- Job: drives a toothed belt from a servo motor, in two joints of a robot arm. 600 a year.
- Belt: 3GT, 9 mm wide, centred 25 mm from the motor's flange face. The driven pulley has 48 grooves and no rims, and the ratio is 1:1, so this part must keep the belt on track.
- Shaft: 14 mm, ending 30 mm from the flange face. Its key is 5 mm wide, its top 9 mm from the axis, and it runs from 11 to 28 mm. The shaft has no thread in its end.
- A mounting plate fills the first 6 mm from the flange face, and a fixed cover stands at 32 mm.
- A separate guide ring closes the belt's motor side: 28 mm bore, 50 mm outside, 2 mm thick. It must hold without screws.
- Load: up to 166 N of belt pull, reversing.
- Speed: up to 5000 rpm, in a dry, closed room.

A ratio of 1:1 fixes 48 grooves, and so a diameter of 45.1 mm over the teeth. I turn the pulley from aluminium 6061-T6 for low inertia, mill the grooves and broach the keyway.

The toothed part is 10 mm wide for the 9 mm belt. A 50 mm rim at the outer end is part of the pulley. The other end stays open so that the cutter can run out of the grooves, and the loose ring closes it afterwards. The ring presses onto a 28.07 mm hub with 0.07 mm of interference.

At the rim's foot I turn a relief before the grooves are milled. A 2 mm ball-nosed cutter must stop with its axis 1 mm short of the rim, and without the relief the edge of the centred belt, 0.5 mm from the rim, would ride on the metal left there. The relief takes 1 mm of the toothed part's width and goes down to 42.5 mm diameter, 0.1 mm below the floor of the grooves, so that they open cleanly into it. The belt still has 8 mm of teeth under it when it runs against the rim. Half of the 48 grooves are in mesh, so full pull puts only about 7 N on each tooth on average.

With no thread in the shaft's end, the hub reaches back to 10 mm from the flange face and takes an M4 set screw over the key. There are 4.7 mm of metal there for its thread. The outer end lies at 31 mm, 1 mm clear of the cover.

Full pull gives 166 × 0.0229 = 3.8 N m, or 543 N at the key. Over about 41 mm² of keyway flank that is 13 MPa, which aluminium carries easily.

The part in build123d (millimetres):

```python
"""Motor pulley."""

from collections import namedtuple
from build123d import *

X = Vector(1, 0, 0)
Y = Vector(0, 1, 0)
PITCH = {3: 0.5, 4: 0.7, 5: 0.8, 6: 1.0, 8: 1.25, 10: 1.5, 14: 2.0}
TAP_DRILL = {3: 2.5, 4: 3.3, 5: 4.2, 6: 5.0, 8: 6.8, 10: 8.5}
CLEARANCE = {3: 3.4, 4: 4.5, 5: 5.5, 6: 6.6, 8: 9, 10: 11, 14: 15.5}
SUNK_HEAD = {4: (9, 2.5)}  # ISO 10642: head, key


def facing(origin, normal, right=None):
    return Plane(origin, x_dir=right or (Y if abs(normal.X) > 0.9 else X), z_dir=normal)


Servo = namedtuple("Servo", "frame corner flange pilot circle screw shaft reach key tip_screw stator brake length seal")
SERVO_60 = Servo(60, 80, 6, 50, 70, 4, 14, 30, 5, 0, 68, 97, 114, None)  # J4, J5: 400 W, short type
PULLEY_TEETH = 48
PULLEY_D, PULLEY_RIM, PULLEY_FACE, GROOVE_D, GROOVE_DEPTH = 45.1, 50, 10, 2, 1.2
PULLEY_HUB = 28
PULLEY_HUB_START = 10
PULLEY_SET_SCREW = (4, 14)
PULLEY_STAND_OFF = 20
Holes = namedtuple("Holes", "at spots kind d deep over", defaults=(0,))  # kind: drill, sunk (for that screw), spot (flat bottom), ream, tap, or tap through; over: metal above the plane


def turned(points, at=Plane.XY, mode=Mode.ADD):
    """A revolve of (radius, z) points about the plane's normal."""
    outline = Wire.make_polygon([at.from_local_coords((r, 0, z)) for r, z in points])
    revolve(Face(outline), Axis(at.origin, at.z_dir), mode=mode)


def rounds(d, z0, z1, spots=((0, 0),), at=Plane.XY, mode=Mode.ADD):
    with Locations(at.offset((z0 + z1) / 2)), Locations(*spots):
        Cylinder(d / 2, abs(z1 - z0), mode=mode)


def prism(sketch, z0, z1, at=Plane.XY, mode=Mode.ADD):
    extrude((at.offset(z0) * sketch).faces(), z1 - z0, dir=at.z_dir, mode=mode)


def block(x0, x1, y0, y1, z0, z1, at=Plane.XY, mode=Mode.ADD):
    with Locations(at), Locations(((x0 + x1) / 2, (y0 + y1) / 2, (z0 + z1) / 2)):
        Box(abs(x1 - x0), abs(y1 - y0), abs(z1 - z0), mode=mode)


def drill(*rows):
    """Cuts holes from their planes inward. Threads are plain, at the major diameter."""
    for h in rows:
        if h.kind == "sunk":
            with Locations(h.at), Locations(*h.spots):
                CounterSinkHole(CLEARANCE[h.d] / 2, SUNK_HEAD[h.d][0] / 2, h.deep, 90)
        else:
            rounds(h.d, h.over + 0.5, -h.deep, h.spots, h.at, Mode.SUBTRACT)
        if h.kind == "tap":
            rounds(TAP_DRILL[h.d], 0, -h.deep - 2 * PITCH[h.d], h.spots, h.at, Mode.SUBTRACT)


def make_turned(profile, holes=()):
    """A profile is the outside, with z rising, and the inside, with z falling."""
    with BuildPart() as piece:
        turned(profile[0] + profile[1])
        drill(*holes)
    return piece.part


def belt_grooves(z0, z1):
    with BuildSketch(mode=Mode.PRIVATE) as grooves:
        with PolarLocations(PULLEY_D / 2 - GROOVE_DEPTH + GROOVE_D / 2 + 1, PULLEY_TEETH):
            SlotCenterToCenter(2, GROOVE_D)
    prism(grooves.sketch, z0, z1, mode=Mode.SUBTRACT)


RIM_GRIP, KEYWAY = 0.07, SERVO_60.shaft / 2 + 2.3
RELIEF, RELIEF_D = 1, PULLEY_D - 2 * GROOVE_DEPTH - 0.2  # width and diameter of the relief at the rim's foot, in which the grooves' cutter runs out
SET_SCREW_HOLE = Holes(facing((PULLEY_HUB / 2, 0, PULLEY_SET_SCREW[1]), X), [(0, 0)], "tap through", PULLEY_SET_SCREW[0], PULLEY_HUB / 2 - KEYWAY, 0.1)


def motor_pulley_profile():
    r, hub, start, teeth, top = SERVO_60.shaft / 2, (PULLEY_HUB + RIM_GRIP) / 2, PULLEY_HUB_START, PULLEY_STAND_OFF, PULLEY_STAND_OFF + PULLEY_FACE
    return ([(hub - 0.5, start), (hub, start + 0.5), (hub, teeth), (PULLEY_D / 2, teeth), (PULLEY_D / 2, top - RELIEF), (RELIEF_D / 2, top - RELIEF), (RELIEF_D / 2, top), (PULLEY_RIM / 2, top), (PULLEY_RIM / 2, top + 1)],
            [(r, top + 1), (r, start + 0.4), (r + 0.4, start)])


with BuildPart() as pulley:
    add(make_turned(motor_pulley_profile(), [SET_SCREW_HOLE]))
    belt_grooves(PULLEY_STAND_OFF, PULLEY_STAND_OFF + PULLEY_FACE - RELIEF / 2)  # they end in the relief
    block(0, KEYWAY, -SERVO_60.key / 2, SERVO_60.key / 2, 0, 40, mode=Mode.SUBTRACT)

result = pulley.part
```
